- Job: carries the idler sprocket that tensions a roller chain, and can be moved to take up wear.
- It stands on the front face of a 2 mm steel upright, which is the datum. The upright has a slot 9 mm wide, with 26 mm between its end centres.
- The sprocket has a 6002 bearing (15 x 32 x 9 mm) whose middle must lie 13 mm from the datum. The inner ring stands still; its shoulder may be 21 mm across at most.
- The chain pushes with up to 730 N, straight along the slot.
- Spokes of a wheel sweep past 24 mm from the datum.
- A fitter can reach only the back of the upright, with one key.
- 300 a year, indoors.

With access from behind only, the stud itself has to be the nut. An M8 thread runs right through it, and one screw from the back clamps its flange anywhere along the slot.

The whole 730 N acts along the slot, so friction must hold it: 10 kN in the screw x 0.12 gives 1.2 kN on the flange's face alone. The flange is 36 mm across, which leaves 13.5 mm of bearing on each side of the slot.

A 19 mm shoulder at 8.5 mm meets only the bearing's inner ring and sets its middle at 13 mm. The seat is 14.99 mm, an easy fit for a ring that stands still, and a circlip groove follows at 17.5 mm. The end at 20.5 mm stays 3.5 mm clear of the spokes. Bending at the seat is 730 x 4.5 / 305 = 11 MPa, so strength decides nothing.

I therefore turn it from free-cutting steel bar, face the other end in a second set-up, and zinc-plate it.

The model, in build123d:

```python
"""Idler stud. A screw from behind clamps its flange to the rear upright, anywhere along the slot."""

from build123d import *

PLATE = 2
PLACES = 4
PLACE_PITCH = 100
FIRST_Y = 135
WHEEL_Y = FIRST_Y + (PLACES - 1) * PLACE_PITCH / 2
STRIP_L = 408
RING_T = 3
UPRIGHT_Y = 52
REAR_WEB = 2 * WHEEL_Y - UPRIGHT_Y - PLATE  # the rear upright's front face
IDLER_BORE = 15
IDLER_W = 9
IDLER_FLANGE = 36
IDLER_GROOVE = (14.3, 1.1)
CHAIN_WHEEL_T = 2
CHAIN_WHEEL_SPACER = 10
REAR_RING_Y = WHEEL_Y + STRIP_L / 2 + RING_T  # its outer face
LINK_Y = REAR_RING_Y + CHAIN_WHEEL_SPACER + CHAIN_WHEEL_T / 2


def outline(plane, points, radius=0):
    """A polygon, with its corners rounded."""
    with BuildSketch(plane) as sketch:
        with BuildLine():
            Polyline(*points, close=True)
        make_face()
        if radius:
            fillet(sketch.vertices(), radius)
    return sketch.sketch


def turned(points):
    """A piece of revolution about z, from (radius, z) points."""
    with BuildPart() as part:
        revolve(outline(Plane.XZ, points), axis=Axis.Z)
    return part.part


CUT = Mode.SUBTRACT
IDLER_SEAT = REAR_WEB - LINK_Y - IDLER_W / 2
IDLER_CLIP, IDLER_END, IDLER_FIT = IDLER_SEAT + IDLER_W, IDLER_SEAT + IDLER_W + 3, IDLER_BORE / 2 - 0.005  # h6, for an inner ring that stands still
IDLER_STUD_PROFILE = [(IDLER_FIT - 0.5, IDLER_END), (IDLER_FIT, IDLER_END - 0.5), (IDLER_FIT, IDLER_SEAT), (9.5, IDLER_SEAT), (9.5, IDLER_SEAT - 1), (IDLER_FLANGE / 2 - 0.5, IDLER_SEAT - 1), (IDLER_FLANGE / 2, IDLER_SEAT - 1.5), (IDLER_FLANGE / 2, 0)]


def ring(outside, bore, low, high):
    return turned([(bore / 2, low), (outside / 2, low), (outside / 2, high), (bore / 2, high)])


with BuildPart() as part:
    revolve(outline(Plane.XZ, [(4, IDLER_END), *IDLER_STUD_PROFILE, (4, 0)]), axis=Axis.Z)
    add(ring(IDLER_FLANGE, IDLER_GROOVE[0], IDLER_CLIP, IDLER_CLIP + IDLER_GROOVE[1]), mode=CUT)

result = part.part
```
